- Handlebar with two grips for a toy sport motorcycle. It doesn't steer.
- Datum: front axle (back), floor (up), middle plane (out); mm.
- It stands on the frame's flat top, 74.3 up. The frame is two halves that close sideways round whatever hangs into it.
- Two 2 mm pegs cross the middle plane at (27.2, 69.5) and (32.8, 69.5), in a slot 1.6 wide that runs from 23.5 to 36.5 back.
- A cross slot in the frame, centred 27 back, is 3.2 long and 13 wide, and is free down to 71.8 up, where the boss of the front peg crosses it.
- Windscreen ends 19.5 back. Tank cover starts 37.5 back and is 82.6 high there.
- The box is 80 wide inside.
- Knock: 15 N at a grip's tip, down or backward. It may bend but not snap.
- 200,000 a year.

A knock on a grip twists the whole bar, and a thin tab on the middle plane can't resist that alone. A blade 1.3 mm thick with two eyes hangs on the pegs and holds the bar down. A cross web, 3 mm thick and 12.6 mm wide, drops 1.7 mm into the cross slot and takes the twist.

Straight grips would measure 83 mm over their tips; swept back by 34.5 degrees, they measure 72 mm.

At the tip, 15 N bends the grip's 5.1 mm neck with a lever of 21 mm: 315 Nmm / 13 mm³ = 24 MPa, and its slotted part about as much. Polycarbonate is tough and yields at about 60 MPa, so it bends before it snaps.

The bar is one moulding, parted through the grips' widest line. The yoke is hollow from below with 1.5 mm walls, and slots 1.6 mm wide core the arms and grips against sink marks. Side pins form the eyes.

CAD program (FreeCAD, mm):

```python
"""Handlebar."""

import math
import FreeCAD as App
import Part
from FreeCAD import Vector

WALL = 1.5
DRAFT = math.tan(math.radians(1))
RUN = 0.2
FAR = 30  # well beyond the yoke's sides
PEG_D = 2
TAB_W = 7
TAB_T = 1.4
BAR_PEGS = [(27.2, 69.5), (32.8, 69.5)]
DECK = [(17, 74.3), (37.5, 74.3), (44, 72.5), (64.5, 73.2), (82, 71.4), (86, 68.5), (96.5, 69.3), (108, 70.8), (111.7, 75), (112.3, 82), (114.6, 82.2), (116, 85), (123, 87.4), (141.3, 88.7), (142.5, 100), (17, 100)]
BAR_AT, BAR_SWEEP = (24.3, 77.8, 3.5), 34.5
BAR_SLOTS, BAR_SLOT_W, BAR_KEY, BAR_KEY_T, BAR_KEY_W = [(11.5, 9), (30, 12)], 1.6, (27, 72.6), 3, 12.6  # cored slots (middle, length) and the cross web
BAR_ROOT, BAR_DEEP = [(0, 1.6), (4.5, 3.6), (12.5, 2.9), (13, 3.1), (17.5, 3.1)], 3.1  # round above, a channel below
BAR = [(17, 2.55), (23.5, 2.55), (24.3, 2.9), (25.5, 3.3), (26.7, 3.3), (28, 2.9), (28.8, 2.3), (32.5, 2.3), (33.2, 3.2), (34.7, 3.2), (35.3, 2.3), (37.5, 2.3), (38.2, 1.7)]
YOKE = [(22.8, -5), (25, -7.5), (31, -7.5), (36.8, -3.5), (36.8, 3.5), (31, 7.5), (25, 7.5), (22.8, 5)]
YOKE_TOP = [(20, 85.7), (27, 85.4), (40, 82)]
YOKE_NUTS = [(26, 4.2), (26, -4.2), (31, 0)]
BRAKE_POT, BRAKE_POT_D, BRAKE_POT_H = (15.3, 0), 4, 3.8  # on each switch block


def inset(outline, by, z):
    """The counterclockwise outline with each side moved in, at a height."""
    points = [Vector(x, y, z) for x, y in outline]
    sides = [(b - a).normalize() for a, b in zip(points[-1:] + points, points + points[:1])]
    return [p + Vector(0, 0, by).cross(u + v) * (1 / (1 + u.dot(v))) for p, u, v in zip(points, sides, sides[1:])]


def ring(points, corner):
    """A closed wire through the points, rounded at the corners."""
    def toward(p, q):
        return p + (q - p) * min(corner / (q - p).Length, 0.45)

    bends = [[toward(b, a), b, toward(b, c)] for a, b, c in zip(points[-1:] + points, points, points[1:] + points[:1])]
    edges = []
    for a, b in zip(bends, bends[1:] + bends[:1]):
        curve = Part.BezierCurve()
        curve.setPoles(a)
        edges += [curve.toShape(), Part.LineSegment(a[2], b[0]).toShape()]
    return Part.Wire(edges)


def polygon(points):
    """A closed wire with straight sides."""
    return Part.makePolygon(points + points[:1])


def yoke(wall):
    """The yoke, or with wall, the room inside it."""
    steps = [(0.8 * wall + 0.07, DECK[0][1] - 4 * wall), (wall, BAR_AT[1]), (wall + 0.8, 88)]
    sides = Part.makeLoft([ring(inset(YOKE, by, z), 1) for by, z in steps], True, True)
    outline = [(20, 60), *((x, y - wall) for x, y in YOKE_TOP), (40, 60)]
    top = Part.Face(polygon([Vector(x, y, -FAR) for x, y in outline])).extrude(Vector(0, 0, 2 * FAR))
    return sides.rotated(Vector(0, 0, 0), Vector(1, 0, 0), -90).common(top)


def block(at, length, width, depth, spread=DRAFT):
    """A drafted block along Y from a point, wider toward its far end."""
    x, y, z = at
    wider = spread * abs(depth)
    (y1, a1, b1), (y2, a2, b2) = sorted([
        (y, length / 2, width / 2),
        (y + depth, length / 2 + wider, width / 2 + wider),
    ])
    return Part.makeWedge(x - a1, y1, z - b1, z - b2, x - a2, x + a1, y2, z + b1, z + b2, x + a2)


def post(at, d, tip, root):
    """An upright round boss, d across at its tip and wider toward its root."""
    high = tip - root
    return Part.makeCone(d / 2, d / 2 + DRAFT * high, high, Vector(at[0], tip, at[1]), Vector(0, -1, 0))


def turned(profile, angle):
    """The profile, as (x, radius), turned about X from the -Z side."""
    points = [(profile[0][0], 0), *profile, (profile[-1][0], 0)]
    face = Part.Face(polygon([Vector(x, 0, -r) for x, r in points]))
    return face.revolve(Vector(0, 0, 0), Vector(1, 0, 0), angle)


def both_arms(part):
    """The part of a grip, drawn along X, set in place on both sides."""
    x, y, z = BAR_AT
    left, right = [
        part.rotated(Vector(0, 0, 0), Vector(0, 1, 0), side * (BAR_SWEEP - 90)).translated(Vector(x, y, side * z))
        for side in (1, -1)
    ]
    return left.fuse(right)


# The yoke with both grips, fixed straight ahead
sections = [
    polygon(
        [Vector(x, y, r - narrower) for x, r in BAR_ROOT]
        + [Vector(x, y, narrower - r) for x, r in reversed(BAR_ROOT)]
    )
    for y, narrower in [(0, 0), (-BAR_DEEP, 0.2)]
]
root = turned(BAR_ROOT, 180).fuse(Part.makeLoft(sections, True, True))
rod = turned(BAR, 360)
grip = root.fuse(rod).fuse(post(BRAKE_POT, BRAKE_POT_D, BRAKE_POT_H, 1))
bar = yoke(0).fuse(both_arms(grip))
for at in YOKE_NUTS:
    bar = bar.fuse(post(at, 2.8, 90.3 - 0.15 * at[0], 83.5))

# It is cored from below
bar = bar.cut(yoke(WALL))
for at, length in BAR_SLOTS:
    bar = bar.cut(both_arms(block((at, 0.8, 0), length, BAR_SLOT_W, -5.8)))

# A cross web ties the grips and is keyed into the frame
extras = [block((*BAR_KEY, 0), BAR_KEY_T, BAR_KEY_W, 14, 0.6 * DRAFT).common(yoke(WALL / 2))]

# Tabs that hang from the yoke, each with an eye for a peg
body = yoke(WALL / 2).fuse(Part.makeBox(14, 12, 2 * FAR, Vector(30 - 7, 69.5 - 6, -FAR)))
for x, y in BAR_PEGS:
    eye = Part.makeCylinder((PEG_D + RUN) / 2, 4, Vector(x, y, -2))
    blade = block((x, y - 3, 0), TAB_W - 0.4, TAB_T - 0.1, 35, DRAFT / 2)
    extras.append(blade.common(body).cut(eye))

result = bar.fuse(extras).removeSplitter()
Part.show(result)
```
